A fan-cooled servo motor needs its middle body, which holds the stator and sheds its heat. z runs from the front face, y up; sizes in mm.
- Stator: 235.1 outside, z 47 to 167, entered from the front; winding heads to radius 114 at both ends. A 6 × 100 spring pin at the bottom, radius 119, locks it against 420 N m. The housing is shrunk on over a film of retaining compound, which keeps the seat closed when warm.
- Two 2 mm brake leads pass over the stator at the top.
- Neighbours at z 0 and 217: cross-shaped, 274 across, ledges at ±89; spigots 245.86 × 12 with O-rings; eight M10 on radius 137, 25° off the axes, 18 deep; 6 dowels at (76, −116).
- Shroud from z 17: inner faces at x ±152.5, y ±154.5. Its 14 mm spacers stand at x ±121, y ±87, z 73 and 173, with M8 screws.
- Heat: about 1.1 kW into 40 °C air blown along the shroud.
- 400 a year.

Heat sets the section. The air flows lengthwise, so fins can be part of an extruded 6063-T6 profile. Each side has 18, 3 mm thick at a pitch of 9.5 and 14.5 to 19 mm high. Over 162 mm they add 72 × 2 × 16 × 162 = 0.37 m² to a smooth skin of about 0.17 m². Their tips stop 3 mm short of the sheet. The first 55 mm is milled smooth, 0.4 mm under the profile's skin so that no stubs remain.

The profile's 232 mm bore clears the winding heads and forms the stator's stop at z 167. The seat is bored to 235, a shrink of 0.1 mm, and a 237 mm entry lets the stack pass freely until just before it. That shrink is lost after about 39 K, so the pin's channel is extruded in; the pin may carry 420 / 0.119 = 3,500 N. An 8 mm groove at the top takes the brake leads.

The part in build123d (millimetres):

```python
"""Housing."""

import math
from build123d import *

PITCH = {3: 0.5, 4: 0.7, 5: 0.8, 6: 1, 8: 1.25, 10: 1.5, 12: 1.75, 16: 2}
TAP_DRILL = {3: 2.5, 4: 3.3, 5: 4.2, 6: 5, 8: 6.8, 10: 8.5, 12: 10.2, 16: 14}
DRILL_POINT = 140
LEAD_IN = 1
AXIS_HEIGHT = 156
BODY_HALF, CROWN_R = 137, 700
LEDGE, LEDGE_ROOT_R, EDGE_R = 89, 12, 3
RECESS_FACE, RECESS_HALF, RECESS_R = 133.5, 47, 10
FRONT_L, RING_L = 92, 25
HOUSING_L = 217
RING_AT = FRONT_L
HOUSING_AT = RING_AT + RING_L
REAR_AT = HOUSING_AT + HOUSING_L
ROOM_D = 232
SOCKET_D = 246
SOCKET_DEPTH = 12.5
TIE_R = 137
TIE_ANGLE = 25
TIE_THREAD = 22
DOWEL_D = 6
DOWEL_DEPTH = 9
DOWEL_AT = (76, -116)
FINS, FIN_PITCH, FIN_T, FIN_ROOT_R = 18, 9.5, 3, 1.5  # cooling fins on each side of the housing
FIN_AT, FIN_CLEAR, FIN_CHAMFER = 172, 3, 5  # they begin inside the shroud's mouth and stand clear of its sheet
NOSE_SKIM = 0.4  # ahead of the fins the housing is milled just under the profile's skin, so that no stubs stay
MOUNT_CIRCLE = 300
SCOOP_R = 22
STACK_AT = 164
STACK_L = 120
STATOR_SEAT_D = 235
GROOVE_W, GROOVE_R = 8, 121.5  # in the top of the housing, for the brake leads
STATOR_PIN, STATOR_PIN_R, STATOR_PIN_THROAT = (6, 100, 0.75), 119, 4  # ISO 13337, in a channel in the bottom of the housing
STATOR_LEAD_D, STATOR_LEAD_IN = 237, 0.8
SHEET_T = 1.52
SIDE_FACE = 154
SPACER_SEAT_D = 14.5
SPACER_SINK = 2
LEDGE_SCREW_Y, LEDGE_SCREW_STATIONS, LEDGE_THREAD = 121, (190, 290, 390), 16
FRONT_EYE_SEAT = 135


def polar(radius, angle):
    return radius * math.cos(math.radians(angle)), radius * math.sin(math.radians(angle))


def square(pitch):
    return [(x * pitch / 2, y * pitch / 2) for x, y in ((1, 1), (-1, 1), (-1, -1), (1, -1))]


TIE_PLACES = [polar(TIE_R, 90 * k + way * TIE_ANGLE) for k in range(4) for way in (-1, 1)]
MOUNT_PLACES = [polar(MOUNT_CIRCLE / 2, 45 + 90 * k) for k in range(4)]
CORNERS = [(side, way) for way in (1, -1) for side in (-1, 1)]


def outline(points, plane=Plane.XZ):
    """A closed outline. A third number rounds that corner, or chamfers it if it is negative."""
    with BuildSketch(plane) as sketch:
        Polygon(*[point[:2] for point in points], align=None)
        for point in points:
            if len(point) > 2:
                corner = sketch.vertices().sort_by_distance((point[0], point[1], 0))[0]
                fillet(corner, point[2]) if point[2] > 0 else chamfer(corner, -point[2])
    return sketch.sketch


def drill_tip(d):
    return d / 2 / math.tan(math.radians(DRILL_POINT / 2))


def drilled_depth(size, thread):
    return thread + 3 * PITCH[size]


def blind_hole(d, depth):
    """A drilled hole from z = 0 downward."""
    with BuildPart() as hole:
        revolve(outline([(0, 0), (0, -depth - drill_tip(d)), (d / 2, -depth), (d / 2, 0)]), Axis.Z)
    return hole.part


def tapped_hole(size, thread):
    """A blind metric thread from z = 0 downward, with the rest of its core hole."""
    with BuildPart() as hole:
        add(blind_hole(TAP_DRILL[size], drilled_depth(size, thread)))
        Cylinder(size / 2, thread, align=(Align.CENTER, Align.CENTER, Align.MAX))
    return hole.part


def dowel_hole(d, depth):
    """A reamed blind hole from z = 0 downward."""
    with BuildPart() as hole:
        add(blind_hole(d - 0.2, depth + 1))
        Cylinder(d / 2, depth, align=(Align.CENTER, Align.CENTER, Align.MAX))
    return hole.part


def facing(places, z, way=1):
    """Places on the plane z, with their own z along the axis (way 1) or against it (way -1)."""
    return [Location((x, y, z), (0 if way > 0 else 180, 0, 0)) for x, y in places]


def radial(x, y, z, way=1):
    """A place whose own z points up (way 1) or down (way -1) across the motor's axis."""
    return Location((x, y, z), (-90 * way, 0, 0))


def crown_section(grow=0):
    with BuildSketch() as sketch:
        Rectangle(3 * BODY_HALF, 3 * BODY_HALF)
        for k in range(4):
            with Locations(polar(CROWN_R - BODY_HALF, 90 * k)):
                Circle(CROWN_R + grow, mode=Mode.INTERSECT)
    return sketch.sketch


def body_section(grow=0, scooped=False, eye_pad=False):
    """The cross-shaped section of the body; grow moves all its walls outward."""
    with BuildSketch() as sketch:
        add(crown_section(grow))
        if eye_pad:
            with Locations((0, FRONT_EYE_SEAT + grow)):
                Rectangle(LEDGE + grow, LEDGE, align=(Align.MIN, Align.MAX))
        with Locations(*square(2 * (LEDGE + grow) + BODY_HALF)):
            RectangleRounded(BODY_HALF, BODY_HALF, LEDGE_ROOT_R - grow, mode=Mode.SUBTRACT)
        fillet([v for v in sketch.vertices() if math.hypot(v.X, v.Y) > MOUNT_CIRCLE / 2], EDGE_R + grow)
        with PolarLocations(RECESS_FACE + 2 * RECESS_R, 2):
            RectangleRounded(4 * RECESS_R - 2 * grow, 2 * (RECESS_HALF + RECESS_R - grow), RECESS_R - grow, mode=Mode.SUBTRACT)
        if scooped:
            with Locations(*MOUNT_PLACES):
                Circle(SCOOP_R - grow, mode=Mode.SUBTRACT)
    return sketch.sketch


def joint_socket(face, way):
    """The room that takes a neighbour's spigot, with a lead-in for its O-ring."""
    r = SOCKET_D / 2
    return [(0, face), (r + LEAD_IN, face), (r, face + way * LEAD_IN), (r, face + way * SOCKET_DEPTH), (0, face + way * SOCKET_DEPTH)]


NOSE_L = FIN_AT - HOUSING_AT
FIN_SIDE, FIN_TOP = SIDE_FACE - SHEET_T - FIN_CLEAR, AXIS_HEIGHT - SHEET_T - FIN_CLEAR


def finned_quarter():
    """A quarter of the body's section, with its share of the fins in the side and top air channels."""
    skin = body_section().wire()
    corners = skin.vertices()
    with BuildSketch() as sketch:
        add(Face(skin))
        with GridLocations(0, FIN_PITCH, 1, FINS):
            SlotOverall(2 * FIN_SIDE, FIN_T)
        with GridLocations(FIN_PITCH, 0, FINS, 1):
            SlotOverall(2 * FIN_TOP, FIN_T, rotation=90)
        Rectangle(SIDE_FACE, AXIS_HEIGHT, align=Align.MIN, mode=Mode.INTERSECT)
        new = [v for v in sketch.vertices() if min(v.X, v.Y, *(math.dist(v, corner) for corner in corners)) > 0.01]
        fillet([v for v in new if skin.distance_to(v) < 0.01], FIN_ROOT_R)
    return sketch.sketch


def housing_section():
    """The extruded profile."""
    with BuildSketch() as sketch:
        add(finned_quarter())
        mirror(about=Plane.YZ)
        mirror(about=Plane.XZ)
        Circle(ROOM_D / 2, mode=Mode.SUBTRACT)
        RectangleRounded(GROOVE_W, GROOVE_R, 1, align=(Align.CENTER, Align.MIN), mode=Mode.SUBTRACT)
        Rectangle(STATOR_PIN_THROAT, STATOR_PIN_R, align=(Align.CENTER, Align.MAX), mode=Mode.SUBTRACT)
        with Locations((0, -STATOR_PIN_R)):
            Circle(STATOR_PIN[0] / 2, mode=Mode.SUBTRACT)
    return sketch.sketch


STACK_START = STACK_AT - HOUSING_AT
HOUSING_LEDGE_HOLES = [station - HOUSING_AT for station in LEDGE_SCREW_STATIONS if station < REAR_AT]

with BuildPart() as housing:
    extrude(housing_section(), HOUSING_L)
    # The nose ahead of the fins is smooth, and both ends of the fins are chamfered
    with BuildSketch():
        Rectangle(2 * SIDE_FACE, 2 * AXIS_HEIGHT)
        add(body_section(-NOSE_SKIM), mode=Mode.SUBTRACT)
    extrude(amount=NOSE_L, mode=Mode.SUBTRACT)
    for reach, plane in ((FIN_SIDE, Plane.XZ), (FIN_TOP, Plane.YZ)):
        with BuildSketch(plane):
            with Locations(*[(side * reach, end) for side in (1, -1) for end in (NOSE_L, HOUSING_L)]):
                RegularPolygon(FIN_CHAMFER, 4)
        extrude(amount=LEDGE, both=True, mode=Mode.SUBTRACT)
    revolve(outline([(0, 0), (STATOR_LEAD_D / 2, 0), (STATOR_LEAD_D / 2, STACK_START - 2), (STATOR_SEAT_D / 2, STACK_START - 2, -STATOR_LEAD_IN), (STATOR_SEAT_D / 2, STACK_START + STACK_L), (0, STACK_START + STACK_L)]), Axis.Z, mode=Mode.SUBTRACT)
    for face, way in ((0, 1), (HOUSING_L, -1)):
        revolve(outline(joint_socket(face, way)), Axis.Z, mode=Mode.SUBTRACT)
        with Locations(*facing(TIE_PLACES, face, -way)):
            add(tapped_hole(10, TIE_THREAD), mode=Mode.SUBTRACT)
        with Locations(*facing([DOWEL_AT], face, -way)):
            add(dowel_hole(DOWEL_D, DOWEL_DEPTH), mode=Mode.SUBTRACT)
    with Locations(*[radial(side * LEDGE_SCREW_Y, way * LEDGE, z, way) for side, way in CORNERS for z in HOUSING_LEDGE_HOLES]):
        Cylinder(SPACER_SEAT_D / 2, 2 * SPACER_SINK, mode=Mode.SUBTRACT)
        add(tapped_hole(8, SPACER_SINK + LEDGE_THREAD), mode=Mode.SUBTRACT)

result = housing.part
```
